- Protects a drone's camera and tilts with it. Datum: the tilt axis on the centre line, z forward along the line of sight.
- Camera: 19 mm square, from z = −7 to 8, with M2 side threads on the tilt axis. It goes in from the front.
- Its plug, 5 × 2.7 mm, and leads leave at the back.
- Side mounts: bosses 8 across, with faces 26.74 apart. M2 screws clamp through them into the camera.
- A fixed peg on each mount, 2.4 across, stands 6.8 mm ahead of the axis at the level position, with its tip 12 mm from the centre line. Tilt must end at 0 and 40° up.
- Front bezel: 27 × 35 outside, meeting at z = 14.5 with a lip that enters. Four 2.2 mm tapping screws come from the sides at z = 11.3, 9.5 above and below the axis.
- Sun, grit and crashes; 50,000 a year.

The shell faces the sun all its life, so it is moulded in ASA, which stands ultraviolet light. It is a box with walls of 1.5, open at the front, and narrows from 27 by 35 to 22 by 30 at the back. The core leaves through the open front.

The side screws must clamp hard without bending these walls. So a rib on each side fills the gap to the camera, with 0.03 of play at the screw, which passes through it. The ribs' draft closes this gap at z = −3 and pinches the camera by 0.04 a side at its back, so the camera needs a light push to go home. Four more ribs, above and below, hold the camera level. Ledges on them stop it at z = −7, which lines its threads up with the holes.

An arc slot in each side, 2.7 wide, takes the peg and ends the tilt at 0 and 40°. The side ribs stop at z = 3.5, just short of it. The back has an opening of 8 by 5 for the plug. The bezel's screws get 2.4 clearance holes.

The part in build123d (millimetres):

```python
"""Camera shell."""

import math
from build123d import *

M2_CLEAR = 2.2
TILT_MOST = 40
SHELL_WALL = 1.5
INSIDE_R = 0.7
SHELL = [(-20, 22, 30, 6), (-5, 26.6, 34.4, 6.8), (14.5, 27, 35, 7)]  # z, width, height, corner
BEZEL_SCREW_Y = 9.5
BEZEL_SCREW_Z = 11.3
BEZEL_CLEAR = 2.4
CAMERA_W = 19
CAMERA_BACK = -7
RIB_W, RIB_TOP, RIB_DRAFT, RIB_PLAY, SHELL_SLOT = 4.5, 3.5, 0.55, 0.03, (8, 5)
CRADLE_X, CRADLE_T, CRADLE_LEDGE, CRADLE_TOP = 5, 1.1, 2.5, 6  # four ribs key the camera in pitch, and it sits on their ledges
STOP_AT = 6.8
STOP_D = 2.4
STOP_PLAY = 0.15
SIDES = (1, -1)


def pair(x, y):
    return [(x, y), (-x, y)]


def shell_section(z, width, height, corner, inset=0):
    with BuildSketch(Plane.XY.offset(z)) as section:
        RectangleRounded(width - 2 * inset, height - 2 * inset, corner - inset)
    return section.sketch


def shell_room():
    back, width, height, corner = SHELL[0]
    with BuildPart() as room:
        loft([shell_section(*row, SHELL_WALL) for row in [(back + SHELL_WALL, width + 0.5, height + 0.5, corner), *SHELL[1:]]], ruled=True)
        fillet(room.edges().group_by(Axis.Z)[0], INSIDE_R)
    return room.part


def tilt_slot():
    short = math.degrees(STOP_PLAY / STOP_AT)
    with BuildSketch(Plane.YZ) as slot:
        SlotArc(Edge.make_circle(STOP_AT, start_angle=90 + short, end_angle=90 + TILT_MOST - short), STOP_D + 2 * STOP_PLAY)
    return slot.sketch


def cradle_rib():
    """Runs from the shell's floor along its upper wall: a ledge behind the camera, a flank beside it, and a lead-in."""
    floor, flank, lean = SHELL[0][0] + 1, CAMERA_W / 2 + RIB_PLAY, math.tan(math.radians(RIB_DRAFT))
    wall = lambda z: min(SHELL[1][2], SHELL[0][2] + (SHELL[1][2] - SHELL[0][2]) * (z - SHELL[0][0]) / (SHELL[1][0] - SHELL[0][0])) / 2 - SHELL_WALL / 3
    ledge = [(floor, flank - CRADLE_LEDGE - (CAMERA_BACK - floor) * lean), (CAMERA_BACK, flank - CRADLE_LEDGE)]
    guide = [(CAMERA_BACK, flank), (CRADLE_TOP - 2, flank + (CRADLE_TOP - 2 - CAMERA_BACK) * lean), (CRADLE_TOP, flank + 1.2)]
    with BuildPart() as rib:
        for rows in (ledge, guide):
            for z, inner in rows:
                with BuildSketch(Plane.XY.offset(z)):
                    with Locations((0, (inner + wall(z)) / 2)):
                        Rectangle(CRADLE_T - 2 * z * lean, wall(z) - inner)
            loft(ruled=True)
    return rib.part


back = SHELL[0][0]
with BuildPart() as shell:
    loft([shell_section(*row) for row in SHELL], ruled=True)
    fillet(shell.edges().group_by(Axis.Z)[0], 1.5)
    add(shell_room(), mode=Mode.SUBTRACT)
    for side in SIDES:  # two ribs bear on the camera's sides
        for z, outer in ((back + 1, SHELL[0][1] / 2 - 0.3), (SHELL[1][0], SHELL[1][1] / 2 - 0.8), (RIB_TOP, SHELL[1][1] / 2 - 0.8)):
            lean = z * math.tan(math.radians(RIB_DRAFT))
            inner = CAMERA_W / 2 + RIB_PLAY + lean
            with BuildSketch(Plane.XY.offset(z)):
                with Locations((side * (inner + outer) / 2, 0)):
                    Rectangle(outer - inner, RIB_W - 2 * lean)
        loft(ruled=True)
    with Locations(*[Location((x, 0, 0), (0, 0, turn)) for x in (CRADLE_X, -CRADLE_X) for turn in (0, 180)]):
        add(cradle_rib())
    with BuildSketch(Plane.XY.offset(back)):
        SlotOverall(*SHELL_SLOT)
    extrude(amount=SHELL_WALL, mode=Mode.SUBTRACT)
    extrude(tilt_slot(), SHELL[-1][1], both=True, mode=Mode.SUBTRACT)
    with Locations(Plane.YZ):
        Hole(M2_CLEAR / 2)
        with Locations(*pair(BEZEL_SCREW_Y, BEZEL_SCREW_Z)):
            Hole(BEZEL_CLEAR / 2)

result = shell.part
```
